I need the soft sealing tip for a small gas valve, 5,000 off a year. It works from vacuum to 69 bar at up to 80 °C, in damp process gas and solvent vapour.

Measure from the floor of the steel pocket that holds it. The pocket is 9.5 mm in diameter and 2.6 mm deep. After the tip is in, the pocket's thin skirt is rolled inward all round to lock it. The roll has a 0.7 mm radius, goes 0.5 mm deep, and is centred 1.3 mm from the floor. The seat is a 118° steel cone with its apex 5.9 mm from the floor at first touch, and a 4.5 mm orifice opens in its middle. At full pressure 560 N is left to seal with. With the line empty the hand can apply 2,300 N, but a metal stop takes over after 0.25 mm of squeeze.

The tip must seal with 560 N and keep its shape at 80 °C. PCTFE is soft enough to seal at about 10 MPa, is little affected by damp gas and most solvent vapours, and creeps less than PTFE. It is turned from rod, because the sealing cone needs a fine finish with no parting line.

The cone is 118°, like the seat, so it bears over the whole ring from the 4.5 mm orifice to the 9.5 mm outside. That is 55 mm², or 560 / 55 = 10 MPa. The nose is cut flat at 3 mm, inside the orifice, where it touches nothing.

Overall length is 5 mm. That leaves 2.4 mm proud of the pocket and brings the cone onto the seat at the given height.

A round groove of 0.7 mm radius, 0.5 mm deep, matches the rolled skirt, so the steel fills it. The back edge has a 0.3 mm chamfer to enter the pocket.

CAD program (CadQuery, mm):

```python
"""Tip insert, nose down: Z = 0 is the flat nose, and the pocket's floor lies at Z = 5."""

from math import radians, tan
import cadquery as cq

CONE = 118  # seat and tip
POINT = 1 / tan(radians(CONE / 2))
BREAK = 0.3  # broken edges
TIP_D = 9.5
TIP_L = 5
TIP_NOSE = 3
TIP_PROUD = 2.4
CRIMP_R, CRIMP_DEPTH, CRIMP_Z = 0.7, 0.5, 1.3  # above the skirt's edge


def half(*steps):
    """Half section of a round piece, from (diameter, height) corners."""
    return cq.Workplane("XZ").polyline([(d / 2, z) for d, z in steps]).close()


tip = (
    half((0, 0), (TIP_NOSE, 0), (TIP_D, (TIP_D - TIP_NOSE) / 2 * POINT), (TIP_D, TIP_L), (0, TIP_L))
    .revolve(360, (0, 0, 0), (0, 1, 0))
    .faces(">Z")
    .edges()
    .chamfer(BREAK)
)
crimp = (
    cq.Workplane("XZ")
    .moveTo(TIP_D / 2 + CRIMP_R - CRIMP_DEPTH, TIP_PROUD + CRIMP_Z)
    .circle(CRIMP_R)
    .revolve(360, (0, 0, 0), (0, 1, 0))
)

result = tip.cut(crimp)
```
